One spring contact serves both the cable plugs and the circuit boards of an outdoor 48 V supply. Its datum is the board's top, or in a plug the plane where the contact seats.

- It grips a tinned copper blade, 1.5 mm thick, that arrives from the front. In a plug the blade is 9 mm wide and ends 14 mm from the datum, or 12.5 mm if it is the mains earth; on a board it is 14 mm wide and ends 11.6 mm from the datum. The contact may reach 22 mm forward.
- On boards it is soldered into two slots, 1.1 × 11.8 mm, with centres 5 mm apart, through 2 mm of board.
- In plugs it is soldered to a brass tongue, 4.1 wide × 11.4 high, from 3.5 mm behind the datum to 3 mm before it.
- The plug's plastic chamber is 6.0 × 14.0 mm at the datum and wider behind; the contact must hold itself there.
- 40 A, -40 to +50 °C outside.
- Seventeen a supply, or 340,000 a year.

The contact must be spring and conductor at once, so it is phosphor bronze strip, 0.8 mm thick, stamped, bent and tinned.

A channel 5.8 mm wide and 14 mm high ties two leaves together. They are 11 mm wide and close to a crest 16.1 mm forward, at least 2.1 mm past the end of a plug's blade, then flare to lead the blade in. The blade spreads each by about 0.28 mm. In a plug the soldered tongue holds them as far as the channel's end; over the 13.1 mm left free that gives about 19 N and 210 MPa. On a board they bend from the solder, since the channel ties them at one edge only: over up to 16.1 mm that gives as little as 10 N, at about 140 MPa.

Both leaves together have 17.6 mm². Over 18 mm that is about 0.12 mΩ, or 0.2 W at 40 A; the contact spots add to it and are to be tested, on a board first, where the grip is weakest.

Two tabs run 3.5 mm back, through the board with 1.5 mm to solder, or along the brass tongue. Barbs 0.3 mm high on the channel's open edge bite into the chamber.

CAD program (OpenSCAD, mm):

```openscad
// Contact clip. A channel whose walls run on as two leaves that pinch a blade, and back as two tabs that are soldered to a terminal or into a board.

$fn = 96;

// widths of the supply's three kinds of port; here they only pick the leaf's width
BATTERY = 23.5;
LOAD = 19.5;
MAINS = 28.5;
BLADE_H = 9;
CLIP_T = 0.8;
CLIP_R = 1.6;
CLIP_W = 5.8;
CLIP_H = 14;
CLIP_BACK = 3;
CLIP_TAB = 3.5;
EPS = 0.01;
CLIP_X = (CLIP_W - CLIP_T) / 2;
CLIP_BARB = [[2.6, 0], [0.6, 0.3], [0.6, -EPS], [2.6, -EPS]];  // its foot sinks into the channel's edge
LEAF = [[CLIP_X, CLIP_BACK], [CLIP_X, 4.2], [0.8, 16.5], [1.9, 18.5]];  // middle line; the crest lies 0.3 inside the blade's face
LEAF_W = [[BATTERY, 14], [LOAD, 11], [MAINS, 11]];  // from the lower edge of a plug's blade upward: wider than that blade, for the current
CLIP_RIM = [for (leaf = LEAF_W) [leaf[0], leaf[1] - BLADE_H / 2 + 0.5]];  // the channel's open edge

width = LOAD;

top = lookup(width, CLIP_RIM);
floor_z = (CLIP_T - CLIP_H) / 2;

// The point that lies along a heading and offset to its left.
function place(point, heading, offset, along = 0) = [
    point[0] + along * cos(heading) - offset * sin(heading),
    point[1] + along * sin(heading) + offset * cos(heading)
];

// One side of a bent strip: its two ends, and between them the arc of each bend.
function side(points, offset, radius) =
    let (
        last = len(points) - 1,
        headings = [
            for (i = [0 : last - 1])
                atan2(points[i + 1][1] - points[i][1], points[i + 1][0] - points[i][0])
        ]
    )
    [
        place(points[0], headings[0], offset),
        for (i = [1 : last - 1])
            let (
                before = headings[i - 1],
                turn = headings[i] - before,
                setback = radius * tan(abs(turn) / 2),
                reach = sign(turn) * radius,
                centre = place(points[i], before, reach, -setback),
                steps = ceil(abs(turn) * $fn / 360)
            )
            for (k = [0 : steps])
                place(centre, before + turn * k / steps, offset - reach),
        place(points[last], headings[last - 1], offset)
    ];

// The section of sheet along a middle line, with the inside radius of its bends.
module strip(points, thickness, radius) {
    left = side(points, thickness / 2, radius + thickness / 2);
    right = side(points, -thickness / 2, radius + thickness / 2);
    polygon(concat(left, [for (i = [len(right) - 1 : -1 : 0]) right[i]]));
}

module leaf() {
    translate([0, 0, -BLADE_H / 2])
        linear_extrude(lookup(width, LEAF_W))
            strip(
                [[CLIP_X, -CLIP_TAB], for (i = [1 : len(LEAF) - 1]) LEAF[i]],
                CLIP_T,
                CLIP_R
            );
}

module barb() {
    translate([CLIP_X, 0, top])
        rotate([90, 0, 90])
            linear_extrude(CLIP_T, center = true)
                polygon(CLIP_BARB);
}

module channel() {
    translate([0, CLIP_BACK, 0])
        rotate([90, 0, 0])
            linear_extrude(CLIP_BACK)
                strip(
                    [[-CLIP_X, top], [-CLIP_X, floor_z], [CLIP_X, floor_z], [CLIP_X, top]],
                    CLIP_T,
                    CLIP_R
                );
}

union() {
    channel();
    for (m = [0, 1])
        mirror([m, 0, 0]) {
            leaf();
            barb();
        }
}
```
